A tension spring is stretched between two of these posts, one on a fixed frame and one on a swinging link, and always pulls square to them with 10.5 to 20 N. Each post stands in a reamed through hole of 2.98 mm diameter, 6 mm long in the frame and 12 mm in the link, in a flat aluminium face; taking that face as datum, the spring's line lies 9.5 mm out, and its hook is of 0.8 mm wire. The two faces look at each other 19 mm apart. Each machine has two posts, which makes 600 a year, used indoors.

The spring's line is midway between the two faces, so one post design serves both ends. It is turned from 303 bar, and the eye is drilled in a jig.

The stud is 3.01 mm in diameter and 6 mm long, an interference of 0.03 mm in the reamed hole, with a tapered start so that it enters straight. A 4.8 mm collar stops it at the face and sets the eye's height.

The eye is 1.6 mm wide, twice the wire, so the hook can tilt as the link swings. The post ends at 11.5 mm, 2 mm past the eye's centre and well short of the opposite face.

At 20 N the bending moment at the face is 20 x 9.5 = 190 N·mm. On the 3.01 mm stud that is 71 MPa, far below the steel's yield.

CAD program (FreeCAD, mm):

```python
"""Spring post."""

import FreeCAD as App
import Part
from FreeCAD import Vector

X = Vector(1, 0, 0)
Z = Vector(0, 0, 1)

POST_EYE = 9.5
EYE_D = 1.6

tip = Part.makeCone(1.2, 1.505, 0.4, Vector(0, 0, -6), Z)
shank = Part.makeCylinder(1.505, 5.6, Vector(0, 0, -5.6), Z)
collar = Part.makeCylinder(2.4, 2)
shoulder = Part.makeCone(2.4, 1.5, 1, Vector(0, 0, 2), Z)
stem = Part.makeCylinder(1.5, 8.5, Vector(0, 0, 3), Z)
stem = stem.makeFillet(0.5, [e for e in stem.Edges if e.CenterOfMass.z > 11.4])

post = tip.multiFuse([shank, collar, shoulder, stem]).removeSplitter()
post = post.cut(Part.makeCylinder(EYE_D / 2, 4, Vector(-2, 0, POST_EYE), X))

result = post
Part.show(result)
```
